In a musical movement, pins on a turning cylinder pluck tuned teeth. Design the set of teeth.

- There are 36 pin tracks at 1.2 mm pitch. Their notes run from 440 Hz at the first track to 2,960 Hz at the last. In semitones above 440 Hz they are 0, 0, 5, 5, 7, 7, 12, 12, 16, 17, 17, 17, 19, 19, 19, 21, 22, 23, 24, 24, 24, 24, 24, 26, 26, 26, 28, 28, 29, 29, 29, 31, 31, 31, 33 and 33.
- Pin tips travel on a radius of 8.25 mm about the cylinder's axis and lift the teeth from below.
- Film dampers are glued under the 20 lowest teeth and reach up to 4.15 mm back from the tips.
- The mounting block's top is 1.7 mm above the axis. It has M3 holes 4, 21 and 38 mm from the first track, at 35.1, 28.7 and 22.2 mm behind the axis. Dowels of 2.5 mm stand at 10 and 32 mm, at 32.9 and 24.5 mm behind it.
- The case wall is 42 mm behind the axis.
- Bass notes should be full, and short teeth must survive years of plucking.
- 40 a year, indoors.

One spring steel plate, 2.5 mm thick and already hard, keeps all teeth in line. It is relieved from below, slit with a 0.4 mm saw and ground from above, tooth by tooth. All tips thus lie in one plane underneath, 3.6 mm above the axis.

The teeth shorten evenly from 24 to 8 mm, and thickness sets the note. The rounds at the roots take about 0.15 mm from the bending length, which leaves 7.74 mm in the top tooth: 2,960 = 0.1615 x 5.12 x 10⁶ x t / 7.74² gives 0.214 mm. Without a weight the lowest would be only 0.30 mm. The six lowest therefore keep the plate's underside near their tips as weights, which allows a stiffer, fuller-sounding tooth.

The tips stand 7.16 mm behind the axis in the bass and 7.27 mm in the treble, so the lift falls from 0.5 to 0.3 mm. The shortest tooth then bends at 1.5 x 206,000 x 0.214 x 0.3 / 7.74² = 330 MPa, before any stress raiser at the root. At a sharp corner a crack would start: even a radius of 0.05 mm would raise the stress by about half, to 490 MPa. Cutter and grinding wheel therefore have corners of 0.3 mm radius, more than this tooth's thickness, and round every root below and above. Where the step above is lower than 0.3 mm, the round runs out at the plate's top. The shortest tooth's fatigue life must be tested, on teeth cut that way.

The model, in CadQuery:

```python
"""Comb. The tips lie in one plane underneath. The bass teeth keep the plate's underside as their weights.

The solid stands on z = 0, the mounting block's top. The cylinder's axis is at y = 2, z = -1.7, and the first track at x = 1.4; +y is to the back.
AXIS_Z and Z_TIP are heights in the whole product, not in this solid.
"""

import math
import cadquery as cq

CLEAR = {1.6: 1.8, 2: 2.4, 3: 3.4}  # ISO 273 clearance holes
EASY_D = 2.53
AXIS_Y, AXIS_Z = 2, 35.6
PIN_TIP_R = 8.25
SCALE = [0, 0, 5, 5, 7, 7, 12, 12, 16, 17, 17, 17, 19, 19, 19, 21, 22, 23, 24, 24, 24, 24, 24, 26, 26, 26, 28, 28, 29, 29, 29, 31, 31, 31, 33, 33]
COMB_PITCH, COMB_SLOT, COMB_T, COMB_X, COMB_BASE, COMB_SCREW_IN = 1.2, 0.4, 2.5, 1.4, 9, 5.5
LOWEST_HZ, LONGEST_TOOTH, SHORTEST_TOOTH, SOUND_SPEED = 440, 24, 8, 5.12e6  # the last in steel, mm a second
RELIEF_T, COMB_SHOULDER = 0.6, 1  # the teeth are milled to RELIEF_T from below, and ground to their notes from above
ROOT_R = 0.3  # corners of cutter and wheel, which round the teeth's roots below and above
BASS_TEETH, WEIGHT_AT, WEIGHT_L = 6, 4.5, (9, 4)  # these have weights, which shorten up the scale
Z_TIP, TOOTH_LIFTS = AXIS_Z + 3.6, (0.5, 0.3)  # lowest and highest tooth; a pluck takes 0.2 N in the bass and up to 0.6 N in the melody
COMB_TIP_Y, TREBLE_TIP_Y = (round(AXIS_Y + math.sqrt(PIN_TIP_R ** 2 - (Z_TIP + lift - AXIS_Z) ** 2), 2) for lift in TOOTH_LIFTS)
TOOTH_X = [COMB_X + COMB_PITCH * k for k in range(len(SCALE))]


def tooth_length(x):
    return LONGEST_TOOTH + (SHORTEST_TOOTH - LONGEST_TOOTH) * (x - TOOTH_X[0]) / (TOOTH_X[-1] - TOOTH_X[0])


COMB_SCREWS, COMB_DOWELS = ([(x, round(COMB_TIP_Y + tooth_length(x) + COMB_SCREW_IN, 1)) for x in xs] for xs in ((5.4, 22.4, 39.4), (11.4, 33.4)))

TOOTH_W = COMB_PITCH - COMB_SLOT
COMB_X0, COMB_X1, WEIGHT_X1 = TOOTH_X[0] - TOOTH_W / 2, TOOTH_X[-1] + TOOTH_W / 2, TOOTH_X[BASS_TEETH] - COMB_PITCH / 2
COMB_ROOT = [(x, COMB_TIP_Y + tooth_length(x)) for x in (COMB_X0, COMB_X1)]
COMB_BASE_PLAN = [COMB_ROOT[0], (COMB_X1 + COMB_SHOULDER, COMB_TIP_Y + tooth_length(COMB_X1 + COMB_SHOULDER))]
COMB_BASE_PLAN += [(x, y + COMB_BASE) for x, y in reversed(COMB_BASE_PLAN)]
COMB_TIPS = [(COMB_X0, COMB_TIP_Y), (COMB_X1, TREBLE_TIP_Y)]
COMB_PLAN = [*COMB_TIPS, COMB_ROOT[1], *COMB_BASE_PLAN[1:]]
WEIGHTS = [(x, COMB_TIP_Y + WEIGHT_AT + back) for x, back in ((COMB_X0, 0), (WEIGHT_X1, 0), (WEIGHT_X1, WEIGHT_L[1]), (COMB_X0, WEIGHT_L[0]))]
SLITS = [(x + COMB_PITCH / 2, tooth_length(x + COMB_PITCH / 2)) for x in TOOTH_X[:-1]]


def tip_setback(x):
    """The tips stand back toward the treble, so that the short teeth are lifted less."""
    return (TREBLE_TIP_Y - COMB_TIP_Y) * (x - COMB_X0) / (COMB_X1 - COMB_X0)


def tooth_hz(runs, cuts=12):
    """The note of a tooth whose runs, from the tip on, are (where it ends, thickness); by Stodola's method."""
    slices = [((end - start) / cuts, t) for (start, _), (end, t) in zip([(0, 0), *runs], runs) for _ in range(cuts)]
    shape = [1] * len(slices)
    for _ in range(4):
        shear, moment, bends = 0, 0, []
        for (step, t), swing in zip(slices, shape):
            bends.append((moment + shear * step / 2) * 12 / t ** 3)
            moment, shear = moment + (shear + t * step * swing / 2) * step, shear + t * step * swing
        slope, sag, sags = 0, 0, []
        for (step, _), bend in zip(reversed(slices), reversed(bends)):
            sags = [sag + slope * step / 2, *sags]
            sag, slope = sag + (slope + bend * step / 2) * step, slope + bend * step
        shape = [swing / sags[0] for swing in sags]
    return SOUND_SPEED / math.sqrt(sags[0]) / (2 * math.pi)


def tooth_thickness(k):
    """What a tooth is ground to for its note. The rounds at its root take about half their radius from the length that bends."""
    weight_end = WEIGHT_AT + WEIGHT_L[0] + (WEIGHT_L[1] - WEIGHT_L[0]) * (TOOTH_X[k] - COMB_X0) / (WEIGHT_X1 - COMB_X0)
    thin, thick = 0, RELIEF_T
    while thick - thin > 0.0001:
        t = (thin + thick) / 2
        weight = [(WEIGHT_AT, t), (weight_end, t + COMB_T - RELIEF_T)] * (k < BASS_TEETH)
        sharp = tooth_hz([*weight, (tooth_length(TOOTH_X[k]) - tip_setback(TOOTH_X[k]) - ROOT_R / 2, t)]) > LOWEST_HZ * 2 ** (SCALE[k] / 12)
        thin, thick = (thin, t) if sharp else (t, thick)
    return t


TOOTH_T = [tooth_thickness(k) for k in range(len(SCALE))]

weights = cq.Workplane("XY").polyline(WEIGHTS).close().extrude(COMB_T - RELIEF_T)
relief = (
    cq.Workplane("XY")
    .polyline([*COMB_TIPS, *reversed(COMB_ROOT)]).close()
    .extrude(COMB_T - RELIEF_T)
    .faces(">Z").edges(">Y").fillet(ROOT_R)  # this edge runs along the roots
    .cut(weights)
)
comb = cq.Workplane("XY").polyline(COMB_PLAN).close().extrude(COMB_T).cut(relief)

for x, length in SLITS:
    slit = cq.Workplane("XY", origin=(x - COMB_SLOT / 2, COMB_TIP_Y, 0)).box(COMB_SLOT, length, COMB_T, centered=False)
    comb = comb.cut(slit)

for x, t in zip(TOOTH_X, TOOTH_T):
    flat = (
        cq.Workplane("XY", origin=(x - COMB_PITCH / 2, COMB_TIP_Y, COMB_T - RELIEF_T + t))
        .box(COMB_PITCH, tooth_length(x), RELIEF_T, centered=False)
        .faces("<Z").edges(">Y").fillet(ROOT_R)
    )
    comb = comb.cut(flat)

for points, d in ((COMB_DOWELS, EASY_D), (COMB_SCREWS, CLEAR[3])):
    comb = comb.cut(cq.Workplane("XY").pushPoints(points).circle(d / 2).extrude(COMB_T))

result = comb
```
